- Part of a welded floor stand that carries a stack of steel profiles on two rollers. The piece joins the stand's front and rear frames at the top, one on each side.
- The frames' cross beams are 150 x 150 tubes with corner radius 8. Their facing sides are 750 apart, and their tops 720 above the floor.
- The stand is 520 wide outside, and its sides should be flush.
- A 20 mm lug plate lies against the outer side over the front 30 mm, from 650 above the floor upward.
- A nudge from the forklift gives 1 kN fore and aft for each side, at 945 above the floor.
- The rollers' undersides are at 875.
- Yearly need: 16.

The push acts 300 mm above the middle of the cross beams, which gives 300 N m for each side. The legs add to that: front and rear share the 1 kN, and if their feet give like hinges, 500 N on 645 mm makes another 320 N m. So the beam's end sees 620 N m at most. A 150 x 150 x 4 tube has a section modulus of some 108,000 mm³, which makes that 6 MPa. A much smaller tube would be strong enough.

I still take 150 x 150, because it matches the cross beams. The top and the outside come out flush, the lug plate finds a flat side to lie on, and the corner welds run round the full section.

The piece is S355 tube, sawn square to 750 and welded between the two frames. The tube's upper and lower walls meet the cross beams' rounded corners, so the weld there has a groove to fill, 1 mm wide at the inside of the wall and 8 mm at the outside. Both ends are then shut. One 5 mm hole in the middle of the lower wall lets the air out during welding.

CAD program (build123d, mm):

```python
"""Stand side beam. z runs along it from the middle of its front end, and -y is its underside."""

from build123d import *

Y = Vector(0, 1, 0)
Z = Vector(0, 0, 1)
VENT = 10  # lets the air out of a tube that is welded shut; half as wide in thin walls
STAND_DEPTH = 1050
STAND_TUBE = (150, 150, 4)
STAND_SIDE_LENGTH = STAND_DEPTH - 2 * STAND_TUBE[0]
ON_BASE = (Align.CENTER, Align.CENTER, Align.MIN)


def boss(d, length, start=(0, 0, 0), way=Z, mode=Mode.ADD):
    with Locations(Plane(start, z_dir=way)):
        Cylinder(d / 2, length, align=ON_BASE, mode=mode)


def bore(d, depth, start=(0, 0, 0), way=Z):
    boss(d, depth, start, way, Mode.SUBTRACT)


def hollow_section(width, height, wall):
    """EN 10219, outer corner radius twice the wall."""
    with BuildSketch() as sketch:
        RectangleRounded(width, height, 2 * wall)
        RectangleRounded(width - 2 * wall, height - 2 * wall, wall, mode=Mode.SUBTRACT)
    return sketch.sketch


section = STAND_TUBE
length = STAND_SIDE_LENGTH
way = -Y

with BuildPart() as piece:
    extrude(hollow_section(*section), length)
    bore(VENT / 2, max(section), (0, 0, length / 2), way)

result = piece.part
```
